This is one long wall of a four-litre hopper for ground plant material that tends to bridge. Heights start at the outlet, and widths at the hopper's middle plane. The wall is welded between two end plates that stand 238 mm apart and are cut to its shape. The outlet feeds a trough 40 mm wide. The rim is at 211 mm and may lie no more than 80 mm from the middle plane, where the lid fits over it. A shaft on the middle plane at a height of 103 mm turns pins that sweep a 40 mm radius. The inside is wiped with alcohol. One per machine, 40 a year.

The wall has to narrow from the rim to the trough without a ledge and still clear the turning pins. One 1.5 mm sheet of 304 does this with two bends, and its only seams are at the end plates.

The lower 43 mm are upright, 17 mm from the middle plane, so the outlet fits inside the trough. Then the wall leans out at 53° from level to the full 80 mm at a height of 128 mm, and rises straight to the rim.

The slope passes 49.4 mm from the shaft's axis on its outer side. Less the sheet and the 40 mm sweep, about 8 mm stay free: close enough to stir the material at the wall, without touching it. The wall has no holes.

The model, in CadQuery:

```python
"""Hopper front. Here z is the height above the floor under the machine, so the outlet is at z = 1292; y starts at the hopper's middle plane."""

import math

import cadquery as cq

SHEET = 1.5
HOPPER_X = (-333, -92)
HOPPER_HALF = 80
OUTLET_HALF = 17
HOPPER_TOP, HOPPER_CREASE, HOPPER_NECK, HOPPER_END = 1503, 1420, 1335, 1292

HOPPER_LINE = [(OUTLET_HALF, HOPPER_END), (OUTLET_HALF, HOPPER_NECK), (HOPPER_HALF, HOPPER_CREASE), (HOPPER_HALF, HOPPER_TOP)]
HOPPER_L = HOPPER_X[1] - HOPPER_X[0]

# the inner face of the sheet; both bends turn by the same angle
bend = math.atan2(HOPPER_HALF - OUTLET_HALF, HOPPER_CREASE - HOPPER_NECK)
rise = SHEET * math.tan(bend / 2)
inner_line = [
    (OUTLET_HALF - SHEET, HOPPER_END),
    (OUTLET_HALF - SHEET, HOPPER_NECK + rise),
    (HOPPER_HALF - SHEET, HOPPER_CREASE + rise),
    (HOPPER_HALF - SHEET, HOPPER_TOP),
]

part = (
    cq.Workplane("YZ", origin=(SHEET - HOPPER_L / 2, 0, 0))
    .polyline(HOPPER_LINE + inner_line[::-1])
    .close()
    .extrude(HOPPER_L - 2 * SHEET)
)

# the inside radius of each bend is the sheet's thickness
for (y, z), radius in [
    (HOPPER_LINE[1], SHEET),
    (inner_line[1], 2 * SHEET),
    (HOPPER_LINE[2], 2 * SHEET),
    (inner_line[2], SHEET),
]:
    part = part.edges("|X").edges(cq.selectors.NearestToPointSelector((0, y, z))).fillet(radius)

result = part
```
